Each drive wheel of a tugger runs on two 6205 bearings (25 × 52 × 15) on a fixed 25 mm axle. One of these rings sits between the supporting side plate and the inner bearing, and an equal one between the two bearings. An M10 screw at the axle's end clamps the whole stack with up to 30 kN, and that force must not reach the balls. In the hub, a shoulder 17.5 mm wide separates the outer rings. The wheel's gear comes 15 mm inboard of the inner bearing and must clear the side plate by at least 2 mm. The bearings' inner rings are 33.6 mm across at their faces. 1,200 are needed a year.

Two conditions set the length. Between the bearings the ring must be longer than the hub's 17.5 mm shoulder, or the screw would draw the inner rings together while the shoulder holds the outer ones apart, and load the balls. Beside the plate it must exceed 15 + 2 = 17 mm. At 18 mm one piece serves both places: the outer rings keep 0.5 mm of room, and the gear clears the plate by 3 mm.

The outside is 32 mm, so it presses on the inner ring only. The bore is 25.3 mm and slides over the axle without locating on it. Both bore mouths have 0.5 mm chamfers, which leave 261 mm² of face; 30 kN makes 115 MPa there.

Free-cutting steel is enough for that, and quick to bore, part off and face. The faces have to be parallel and the length true, because they set the bearings.

CAD program (CadQuery, mm):

```python
"""Axle spacer."""

import cadquery as cq

BORE_6205 = 25
SPACER_L = 18
SPACER_D = 32
LEAD_IN = 0.5  # chamfer at the mouth of a seat

SPACER_BORE = BORE_6205 + 0.3

spacer = (
    cq.Workplane("XY")
    .circle(SPACER_D / 2)
    .circle(SPACER_BORE / 2)
    .extrude(SPACER_L)
    .edges(cq.selectors.RadiusNthSelector(0))
    .chamfer(LEAD_IN)
)

result = spacer
```
